This is the last gear before a pallet truck's drive wheel. Positions are along its shaft from the wheel's mid-plane.

- Pinion: 14 teeth, module 2, 20°, profile shift +0.3, teeth from 79 to 105, axes 97 apart.
- Shaft: 30 mm, with a key 8 x 7 x 40 from 58 to 98.
- Endwise it is held between a bearing's inner ring at 46, outside diameter 40.3, and a support ring at 104.
- Another gear, 142 in diameter, turns on the pinion's shaft from 59 to 77.
- The housing leaves a radius of 87 round the teeth.
- Torque: 110 N m steady, 290 N m when the brake drops, in both directions. Speed: up to 76 rpm, in oil.
- Quantity: 200 a year.

Module 2 and 97 mm between axes leave 83 teeth beside the pinion's 14. The pinion's +0.3 shift is matched by -0.3 here, which keeps that distance and gives a tip radius of 84.4, inside the housing's 87.

At 290 N m the teeth carry 290/0.083 = 3.5 kN. Over a 24 mm face that is 73 MPa before the tooth form factor, and about 165 with it. Case-hardened 16MnCr5 takes this, and its hard skin resists pitting in long running.

The key is longer than the face, so a hub runs back to the bearing at 46. The neighbouring gear passes 97 - 71 = 26 from the axis, so the hub's radius is 24. Its end narrows to 40 in diameter and presses only on the bearing's inner ring.

The blank is turned, broached for the key and hobbed. After hardening the bore is ground, which removes distortion where the gear is centred.

CAD program (FreeCAD, mm):

```python
"""Final gear."""

import math
import FreeCAD as App
import Part
from FreeCAD import Vector

SIDES = (-1, 1)
MODULE, BACKLASH, SHIFT = 2, 0.15, 0.3
FINAL_TEETH = 83
NJ206 = (30, 62, 16)
MAIN_W = 30
FINAL_W = (80, 104)
FINAL_HUB = 48
FINAL_KEY = (8, 7, 40, 4)
TIGHT = 0.01


def sin(degrees):
    return math.sin(math.radians(degrees))


def cos(degrees):
    return math.cos(math.radians(degrees))


def tan(degrees):
    return math.tan(math.radians(degrees))


def polar(radius, degrees):
    return Vector(radius * cos(degrees), radius * sin(degrees), 0)


def turned(profile):
    """A body of revolution about z from its (diameter, z) corners."""
    points = [Vector(d / 2, 0, z) for d, z in profile]
    face = Part.Face(Part.makePolygon(points + points[:1]))
    return face.revolve(Vector(0, 0, 0), Vector(0, 0, 1), 360)


def toothed(module, teeth, shift=0):
    """Involute teeth of 20 degrees, one of them on +x."""
    pitch = module * teeth / 2
    base, tip, root = pitch * cos(20), pitch + module * (1 + shift), pitch - module * (1.25 - shift)
    involute = lambda r: math.degrees(math.sqrt((r / base) ** 2 - 1) - math.acos(base / r))
    half = lambda r: math.degrees((module * (math.pi / 2 + 2 * shift * tan(20)) - BACKLASH) / 2 / pitch) + involute(pitch) - involute(r)
    form = math.hypot(base, pitch * sin(20) - module * (1.25 - shift) / sin(20)) if pitch * sin(20) ** 2 > module * (1.25 - shift) else base
    form = max(form, root + 0.25 * module)
    corner = module * (math.pi / 4 - 1.25 * tan(20)) + BACKLASH / 2
    swept = lambda r: 180 / teeth - math.degrees(math.acos(root / r) + (corner - math.sqrt(r**2 - root**2)) / pitch)  # by the hob's corner
    foot, waist = swept(root), root + 0.35 * (form - root)
    radii = [form + (tip - form) * f for f in (0, 0.15, 0.5, 1)]
    flanks = []
    for s in SIDES:
        curve = Part.BSplineCurve()
        curve.interpolate([polar(r, s * half(r)) for r in radii])
        flanks.append(curve.toShape())
    feet = [Part.Arc(polar(root, s * foot), polar(waist, s * swept(waist)), polar(form, s * half(form))).toShape() for s in SIDES]
    lands = [Part.LineSegment(polar(r, a), polar(r, b)).toShape() for r, a, b in ((tip, -half(tip), half(tip)), (root, foot, 360 / teeth - foot))]
    tooth = [feet[0], flanks[0], lands[0], flanks[1], feet[1], lands[1]]
    edges = [edge.rotated(Vector(0, 0, 0), Vector(0, 0, 1), 360 * k / teeth) for k in range(teeth) for edge in tooth]
    return Part.Face(Part.Wire(edges))


def solid(profile):
    return turned([(0, profile[0][1]), *profile, (0, profile[-1][1])])


def gear(module, teeth, shift, face, hub, bore, keyway):
    """Teeth between the two heights of face, a hub from its (diameter, z) corners, and a bore with its keyway (width, reach)."""
    heights = [*face, *(z for _, z in hub)]
    low, high = min(heights), max(heights)
    width, reach = keyway
    wheel = toothed(module, teeth, shift).extrude(Vector(0, 0, face[1] - face[0]))
    wheel.translate(Vector(0, 0, face[0]))
    wheel = wheel.fuse(solid(hub)).removeSplitter()
    wheel = wheel.cut(Part.makeCylinder(bore / 2, high - low, Vector(0, 0, low)))
    return wheel.cut(Part.makeBox(reach, width, high - low, Vector(0, -width / 2, low)))


FINAL_GEAR = (MODULE, FINAL_TEETH, -SHIFT, FINAL_W, [(40, MAIN_W + NJ206[2]), (40, MAIN_W + NJ206[2] + 2), (FINAL_HUB, MAIN_W + NJ206[2] + 6), (FINAL_HUB, FINAL_W[0])], NJ206[0] - TIGHT, (FINAL_KEY[0], 18.3))

result = gear(*FINAL_GEAR)
Part.show(result)
```
